- The body side of a hinge that lets a drone's arm fold down 93 degrees by hand.
- Datum: centre of the hinge face, x outward, z up.
- Inboard: a thin tube end, 39.75 mm across, which stops at x = -14 and keeps that size back to x = -59. It has a 3.1 mm key hole on top at x = -40.
- Outboard: the moving half meets the face at x = 0, up to z = 23. Its tongue is 18.8 mm wide with its bush flanges, and its underside is flat, 23 mm below its own axis.
- Pivot at x = 0, z = -30.5: a shoulder bolt 8 x 35 mm.
- On top, a latch lever turns on an M5 shoulder screw at x = -8, seated at z = 29. A 3 mm stop pin stands at x = -20, up to z = 34.
- A 15 mm cable bundle passes through, 6.5 mm below the axis.
- Load: 140 N upward, 470 mm outboard; proof moment 100 N m.
- Outdoors, chemical spray. 1,200 a year.

Lift turns the arm up about the low pivot and presses the faces together at the top. The proof moment over 53.5 mm gives 1.87 kN. Two fork lugs, each 8 mm thick, take it on the 8 mm bolt with 15 MPa in bearing.

I mill the half from a block of 7075 and anodise it. The fork is 35 mm wide to suit the bolt, with a 19 mm gap for the tongue. Its nose reaches out under the pivot and is cut to the folded angle, so the hanging arm rests on metal at 93 degrees.

The sleeve is 58 mm long with a 39.8 mm seat. A 1.2 mm slit over its last 22 mm lets two M4 screws at the ears close it on the tube, and an M3 screw keys the tube. The solid 14 mm head keeps the face stiff; its 37.5 mm bore passes the cables and forms the tube's stop. A boss on top carries the latch screw's thread and a stepped hole that sets the stop pin's depth.

CAD program (FreeCAD, mm):

```python
"""Fixed hinge half."""

from math import atan2, cos, degrees, radians, sin
import FreeCAD as App
import Part
from FreeCAD import Vector

FOLD = 93  # the arms hang against their stops
CLEAR = {3: 3.4, 4: 4.5, 5: 5.5}
LEAD_IN = 0.4
TUBE_D = 40
TUBE_END = TUBE_D - 0.25
TUBE_SEAT = TUBE_END + 0.05
SLEEVE_L, SLEEVE_D, HEAD_L, CABLE_BORE = 58, 44, 14, 37.5
FLAT_Z, FLAT_W = 23, 16
RIB_Y, RIB_Z, RIB_BLEND = 25.5, 5, 8.5
EAR_X, EAR_Y, EAR_R = 53, 25.5, 4.5
SLIT, SLIT_L = 1.2, 22
PIVOT_Z, PIVOT_D, KNUCKLE_R, KNUCKLE_TOP = -30.5, 8, 7.2, 6.5
NOSE_L = 13  # from the pivot to the end of the fork's stop
FORK_GAP, FORK_W, SHIM_T = 19, 35, 1
KEEPER_X = {"fixed": -40, "moving": 48}
KEY_D = 3
LATCH_X = -8
LATCH_Z = 30
DOWEL_L = 10
DOWEL_OUT = 4
DOWEL_SEAT = 2.98
DOWEL_VENT = 2.5
LATCH_BOSS_Z = LATCH_Z - SHIM_T
STOP_R = 12
CATCH_W = 12


def polar(r, angle):
    return r * cos(radians(angle)), r * sin(radians(angle))


def polygon(points):
    """A flat face from its corners."""
    return Part.Face(Part.makePolygon(points + points[:1]))


def turned(points):
    """A solid of revolution about z from its (radius, z) outline."""
    return polygon([Vector(r, 0, z) for r, z in points]).revolve(Vector(0, 0, 0), Vector(0, 0, 1), 360)


def rod(d, start, end):
    """A round bar, or the room of a hole, between two points."""
    way = Vector(*end) - Vector(*start)
    return Part.makeCylinder(d / 2, way.Length, Vector(*start), way)


def chamfered_bore(d, length):
    """The room of a bore from z = 0 to its length, with a lead-in at both ends."""
    return turned([(0, 0), (d / 2 + LEAD_IN, 0), (d / 2, LEAD_IN), (d / 2, length - LEAD_IN), (d / 2 + LEAD_IN, length), (0, length)])


def dowel_hole(depth, through):
    """The room of a pin's seat under z = 0: lead-in, reamed seat, and a vent whose step stops the pin."""
    r, vent = DOWEL_SEAT / 2, DOWEL_VENT / 2
    return turned([(0, 0), (r + 0.3, 0), (r, -0.3), (r, -depth), (vent, -depth), (vent, -through), (0, -through)])


def barrel_outline():
    """Section of the sleeve: a round barrel with a flat on top and a blended rib on each side."""
    at = lambda y, z: Vector(0, y, z)
    r = SLEEVE_D / 2
    touch = degrees(atan2(FLAT_Z, FLAT_W / 2)) - degrees(atan2((FLAT_Z ** 2 + FLAT_W ** 2 / 4 - r * r) ** 0.5, r))
    # centre of the blend between barrel and rib
    blend_z = RIB_Z + RIB_BLEND
    blend_y = ((r + RIB_BLEND) ** 2 - blend_z ** 2) ** 0.5
    blend = degrees(atan2(blend_z, blend_y))
    joint_y, joint_z = polar(r, blend)
    dy, dz = polar(RIB_BLEND, 225 + blend / 2)
    mid_y, mid_z = blend_y + dy, blend_z + dz
    tip = EAR_Y + EAR_R

    side = [
        Part.LineSegment(at(FLAT_W / 2, FLAT_Z), at(*polar(r, touch))).toShape(),
        Part.Arc(at(*polar(r, touch)), at(*polar(r, (touch + blend) / 2)), at(joint_y, joint_z)).toShape(),
        Part.Arc(at(joint_y, joint_z), at(mid_y, mid_z), at(blend_y, RIB_Z)).toShape(),
        *Part.makePolygon([at(blend_y, RIB_Z), at(tip, RIB_Z), at(tip, -RIB_Z), at(blend_y, -RIB_Z)]).Edges,
        Part.Arc(at(blend_y, -RIB_Z), at(mid_y, -mid_z), at(joint_y, -joint_z)).toShape(),
    ]
    edges = side + [e.mirror(Vector(0, 0, 0), Vector(0, 1, 0)) for e in side]
    edges.append(Part.LineSegment(at(FLAT_W / 2, FLAT_Z), at(-FLAT_W / 2, FLAT_Z)).toShape())
    edges.append(Part.Arc(at(joint_y, -joint_z), at(0, -r), at(-joint_y, -joint_z)).toShape())
    return Part.Face(Part.Wire(Part.sortEdges(edges)[0]))


def hinge_sleeve(way, keeper_x):
    """What both hinge halves share: a slit clamp sleeve with an eight-sided head. It runs from the face toward way * x."""
    barrel = barrel_outline().extrude(Vector(way * SLEEVE_L, 0, 0))

    side = [(FORK_W / 2, -FLAT_Z), (RIB_Y, -11), (RIB_Y, 11), (12, FLAT_Z)]
    section = side + [(-y, z) for y, z in reversed(side)]
    head = polygon([Vector(0, y, z) for y, z in section]).extrude(Vector(way * HEAD_L, 0, 0))
    sleeve = barrel.fuse(head).removeSplitter()

    side = [(0, RIB_Y), (EAR_X - 13, RIB_Y), (EAR_X - 5, EAR_Y + EAR_R), (SLEEVE_L, EAR_Y + EAR_R)]
    outline = [(x, -y) for x, y in side] + [(x, y) for x, y in reversed(side)]
    plan = polygon([Vector(way * x, y, -FLAT_Z - 1) for x, y in outline]).extrude(Vector(0, 0, 2 * (FLAT_Z + 1)))
    upright = lambda shape: [e for e in shape.Edges if e.BoundBox.ZLength > FLAT_Z]
    plan = plan.makeFillet(5.5, [e for e in upright(plan) if 0 < round(abs(e.CenterOfMass.x)) < SLEEVE_L])
    plan = plan.makeFillet(3.5, [e for e in upright(plan) if round(abs(e.CenterOfMass.x)) == SLEEVE_L])
    sleeve = sleeve.common(plan).removeSplitter()

    bore = [(0, 0), (CABLE_BORE / 2 + 1, 0), (CABLE_BORE / 2, 1), (CABLE_BORE / 2, HEAD_L), (TUBE_SEAT / 2, HEAD_L),
            (TUBE_SEAT / 2, SLEEVE_L - LEAD_IN), (TUBE_SEAT / 2 + LEAD_IN, SLEEVE_L), (0, SLEEVE_L)]
    sleeve = sleeve.cut(turned(bore).rotated(Vector(0, 0, 0), Vector(0, 1, 0), 90 * way))
    sleeve = sleeve.cut(Part.makeBox(2 * SLIT_L, 80, SLIT, Vector(way * SLEEVE_L - SLIT_L, -40, -SLIT / 2)))
    for y in (-EAR_Y, EAR_Y):
        x = way * EAR_X
        sleeve = sleeve.cut(rod(8, (x, y, RIB_Z), (x, y, FLAT_Z)))
        sleeve = sleeve.cut(rod(CLEAR[4], (x, y, 0), (x, y, FLAT_Z)))
        sleeve = sleeve.cut(rod(4, (x, y, 0), (x, y, -FLAT_Z)))
    sleeve = sleeve.cut(rod(KEY_D, (keeper_x, 0, 0), (keeper_x, 0, FLAT_Z)))
    return sleeve.removeSplitter()


def knuckle(way, nose):
    """Side outline of a pivot lug. The fork's nose is the stop on which the folded arm rests."""
    rise = -PIVOT_Z - FLAT_Z
    at = lambda x, z: Vector(x, 0, PIVOT_Z + z)
    crest = (KNUCKLE_R ** 2 - KNUCKLE_TOP ** 2) ** 0.5
    folded = lambda along: at(along * cos(radians(FOLD)) + rise * sin(radians(FOLD)), rise * cos(radians(FOLD)) - along * sin(radians(FOLD)))
    foot = folded(NOSE_L) if nose else at(0, -KNUCKLE_R)
    edges = Part.makePolygon([foot, Vector(0 if nose else way * 5, 0, foot.z), at(way * HEAD_L, 0), at(way * HEAD_L, rise),
                              at(0, rise), at(0, KNUCKLE_TOP), at(-way * crest, KNUCKLE_TOP)]).Edges
    if nose:
        edges.append(Part.Arc(at(crest, KNUCKLE_TOP), at(*polar(KNUCKLE_R, 30)), at(KNUCKLE_R, 0)).toShape())
        edges += Part.makePolygon([at(KNUCKLE_R, 0), folded(NOSE_L - 3), foot]).Edges
    else:
        edges.append(Part.Arc(at(-crest, KNUCKLE_TOP), at(-KNUCKLE_R, 0), foot).toShape())
    return Part.Face(Part.Wire(edges))


def slot(length, width, centre):
    """A flat face with round ends, its length between the end centres along x."""
    a, r = length / 2, width / 2
    at = lambda x, y: centre + Vector(x, y, 0)
    return Part.Face(Part.Wire([
        Part.LineSegment(at(-a, -r), at(a, -r)).toShape(),
        Part.Arc(at(a, -r), at(a + r, 0), at(a, r)).toShape(),
        Part.LineSegment(at(a, r), at(-a, r)).toShape(),
        Part.Arc(at(-a, r), at(-a - r, 0), at(-a, -r)).toShape(),
    ]))


half = hinge_sleeve(-1, KEEPER_X["fixed"])
lug = knuckle(-1, True).translated(Vector(0, -FORK_W / 2, 0)).extrude(Vector(0, FORK_W, 0))
half = half.fuse(lug).removeSplitter()
half = half.cut(Part.makeBox(3 * HEAD_L, FORK_GAP, 30, Vector(-1.5 * HEAD_L, -FORK_GAP / 2, -FLAT_Z - 30)))
pivot = chamfered_bore(PIVOT_D, FORK_W)
pivot.Placement = App.Placement(Vector(0, -FORK_W / 2, PIVOT_Z), App.Rotation(Vector(1, 0, 0), -90))
half = half.cut(pivot)

boss = slot(STOP_R, CATCH_W, Vector(LATCH_X - STOP_R / 2, 0, FLAT_Z)).extrude(Vector(0, 0, LATCH_BOSS_Z - FLAT_Z))
half = half.fuse(boss).removeSplitter()
half = half.cut(rod(5, (LATCH_X, 0, 0), (LATCH_X, 0, LATCH_Z)))
dowel = dowel_hole(DOWEL_L - DOWEL_OUT - SHIM_T, LATCH_BOSS_Z)
half = half.cut(dowel.translated(Vector(LATCH_X - STOP_R, 0, LATCH_BOSS_Z)))

result = half.removeSplitter()
Part.show(result)
```
